One shaft is to carry a stepper's rotor and drive a slide's nut. Positions are from the motor's mounting face, positive towards the nut.
- Two bearings, 5 mm bore and 4 mm wide, have their outer ends at -3.75 and -28.25 mm.
- Between them sit two rotor packs with 4.99 mm bores, which must not slip at 0.06 N m, and a magnet and spacers with 5.1 mm bores. All go on from the rear.
- A fixed ring with a 7 mm bore surrounds the shaft from -3.5 to 1.5 mm.
- The nut is Tr6 x 1, right-handed, with a 5.2 mm bore. It works between 5 and 70.5 mm and is wound on from the free end.
- A bearing with a 5 mm bore, from 90.5 to 94.5 mm, steadies the free end. It must take no thrust and slides on last.
- Nothing may pass 96 mm.
- Thrust is 35 N either way, at up to 900 rpm. We use 1,500 a year.

Rotor seat and thread share one axis, so this is a single piece, 123.25 mm long. It is turned from ground 303 bar, threaded between collet and centre, and then ground on the tail. For that centre the free end has a 60 degree hole, drilled 1 mm, 2.2 mm deep, and opened to 2.1 mm at the face, which is 4.37 mm across inside its chamfer. With a plain face, 96 mm of shaft would hang from the collet, 16 times its diameter, and each newton at the tool would push the thread's far end over 0.02 mm aside.

The tail is 5.005 mm, which is 0.015 mm tight in the rotor packs and a light press in the bearings. The front bearing stops against a 6 mm collar. An undercut 0.8 mm wide and 4.8 mm across lets the grinding wheel run out there.

A second relief, also 4.8 mm across, lies before the thread. It is below the thread's 5 mm root, so the tool starts clear of metal.

The thread runs to 89.9 mm, 0.6 mm short of the end bearing, so the bearing never meets a shoulder and takes no thrust. The journal beyond it is 4.97 mm. It slides in the bearing's 5 mm bore as the shaft warms, and passes through the nut at assembly.

The model, in build123d:

```python
"""Lead screw. The motor's shaft and the screw in one; z = 0 is the motor's face."""

import math
from build123d import *

LENGTH = 96
LEAD_IN = 0.3
PLATE_T = 5
END_BEARING_PROUD = 0.5
BEARING_W = 4
FRONT_CAP_L = 8.5
SHEET_T, STATOR_SHEETS = 0.5, 30
STACK_L = SHEET_T * STATOR_SHEETS
ROTOR_SHEETS = 11
MAGNET_T = 1.5
SPACER_L = 2
ROTOR_L = 2 * ROTOR_SHEETS * SHEET_T + MAGNET_T
ROTOR_Y = -FRONT_CAP_L - STACK_L / 2
FRONT_BEARING_Y = ROTOR_Y + ROTOR_L / 2 + SPACER_L + BEARING_W
REAR_BEARING_Y = 2 * ROTOR_Y - FRONT_BEARING_Y
END_BEARING_Y = LENGTH - PLATE_T - END_BEARING_PROUD
SCREW_D, LEAD, THREAD_H, ROOT_W, THREAD_ANGLE = 6, 1, 0.5, 0.34, 30  # the root's width
FLANK = math.tan(math.radians(THREAD_ANGLE / 2))
TAIL_D = 5.005  # ground k5, presses into the motor's bearings and the rotor's packs
UNDERCUT_W = 0.8  # lets the wheel run out at the collar
COLLAR_END, RELIEF_D, THREAD_START = -1, 4.8, 1.5
THREAD_END = END_BEARING_Y - 0.6  # stays off the end bearing, whatever the motor's stacks measure
JOURNAL_D, SCREW_END = 4.97, 95  # slides in the end bearing
CENTRE_DRILL_D, CENTRE_D, CENTRE_H, CENTRE_ANGLE = 1, 2.1, 2.2, 60  # depth; holds the free end while the thread is cut


def thread_groove(root, depth, width):
    """One turn of a trapezoidal groove, that wide at the radius root; it opens outward, or inward if depth is negative."""
    mouth = width / 2 + abs(depth) * FLANK
    with BuildPart() as groove:
        with BuildLine() as turn:
            Helix(LEAD, LEAD, SCREW_D / 2)
        with BuildSketch(Plane.XZ):
            Polygon((root, -width / 2), (root + depth, -mouth), (root + depth, mouth), (root, width / 2), align=None)
        sweep(path=turn.line, is_frenet=True)
    return groove.part


tail, crest, relief, journal = TAIL_D / 2, SCREW_D / 2, RELIEF_D / 2, JOURNAL_D / 2
groove = thread_groove(crest - THREAD_H, THREAD_H + 0.1, ROOT_W)
with BuildPart() as screw:
    with BuildSketch(Plane.XZ):
        Polygon((0, REAR_BEARING_Y), (tail - LEAD_IN, REAR_BEARING_Y), (tail, REAR_BEARING_Y + LEAD_IN),
                (tail, FRONT_BEARING_Y - UNDERCUT_W), (relief, FRONT_BEARING_Y - UNDERCUT_W), (relief, FRONT_BEARING_Y),
                (crest, FRONT_BEARING_Y), (crest, COLLAR_END), (relief, COLLAR_END), (relief, THREAD_START), (crest, THREAD_START + crest - relief),
                (crest, THREAD_END - crest + journal), (journal, THREAD_END), (journal, SCREW_END - LEAD_IN), (journal - LEAD_IN, SCREW_END), (0, SCREW_END), align=None)
    revolve(axis=Axis.Z)
    with Locations((0, 0, SCREW_END)):  # centre hole
        CounterSinkHole(CENTRE_DRILL_D / 2, CENTRE_D / 2, CENTRE_H, CENTRE_ANGLE)
    turns = math.ceil((THREAD_END - THREAD_START) / LEAD) + 1
    with Locations([(0, 0, THREAD_START + (k - 0.5) * LEAD) for k in range(turns)]):
        add(groove, mode=Mode.SUBTRACT)

result = screw.part
```
